A spring balancer hangs beside the head of a display stand, and this pin holds it there. Datum: the head's upright side face, z pointing out horizontally. The head offers an M8 thread, 14 mm deep, square to that face. The balancer hangs by a steel ring of 4 mm wire with a 13 mm bore, whose middle must stay at z = 25. A 20 mm washer, 1.5 thick, with an M5 x 10 screw, closes the outer end once the ring is on. The worst load is 37 N straight down at the ring, when someone lifts the stand with the ball hanging free. The ring rocks at every hop. The pin must be tightened by hand tools and come off for transport. Five a year, indoors.

The ring rubs on this pin, so I want a metal that needs no coating: 303 stainless, turned from 12 mm bar. A 12 mm collar passes through the 13 mm ring. The ring then drops into a neck 8 mm in diameter and 6 wide, from z = 22 to 28, which keeps its 4 mm wire within 1 mm of z = 25. The washer can't pass the ring, so a knock can't throw the balancer off.

The 12 mm shoulder pulls up against the head. Behind it a relief of 6.2 mm lets the M8 thread draw fully home. This is the weakest section: 37 N x 25 mm = 0.93 N m on 23 mm³ gives 40 MPa, which 303 bears easily. A 4 mm cross hole at z = 10 takes a tommy bar, so the pin needs no flats. The outer end is tapped M5, 10 mm deep.

CAD program (CadQuery, mm):

```python
"""Hanger pin. Screws into the head up to z = 0; the balancer's ring lies in its neck, behind a washer that it can't pass."""

import cadquery as cq

M5_LONG_TAP = (5, 0.8, 10, 12)
HEAD = (36, 66, 44)
HANGER_D = 12
HANGER_NECK_D = 8
HANGER_NECK_L = 6
HANGER_END = 3
HANGER_THREAD_L = 12
HANGER_RELIEF_D, HANGER_RELIEF_L, TOMMY_D, TOMMY_Z = 6.2, 2.5, 4, 10
BALANCER_X = -43
HANGER_REACH = -BALANCER_X - HEAD[0] / 2


def turned(*points):
    """A solid of revolution about z through (radius, height) points."""
    return cq.Workplane("XZ").polyline(points).close().revolve(360, (0, 0), (0, 1))


def tapped_hole(d, pitch, tapped, drilled):
    core = d - pitch
    return turned((0, 0), (0, -drilled - 0.3 * core), (core / 2, -drilled), (core / 2, -tapped), (d / 2, -tapped), (d / 2, 0))


HANGER_KEEPER = (0, 0, HANGER_REACH + HANGER_NECK_L / 2 + HANGER_END)

r, neck, relief = HANGER_D / 2, HANGER_NECK_D / 2, HANGER_RELIEF_D / 2
near, far = HANGER_REACH - HANGER_NECK_L / 2, HANGER_REACH + HANGER_NECK_L / 2
pin = turned((0, -HANGER_THREAD_L), (relief, -HANGER_THREAD_L), (4, 4 - relief - HANGER_THREAD_L), (4, -HANGER_RELIEF_L), (relief, -HANGER_RELIEF_L), (relief, 0), (r, 0), (r, near),
             (neck, near), (neck, far), (r, far), (r, far + HANGER_END - 0.5), (r - 0.5, far + HANGER_END), (0, far + HANGER_END))
# for a tommy bar
pin = pin.cut(cq.Workplane("YZ", origin=(0, 0, TOMMY_Z)).circle(TOMMY_D / 2).extrude(HANGER_D, both=True))
pin = pin.cut(tapped_hole(*M5_LONG_TAP).translate(HANGER_KEEPER))

result = pin
```
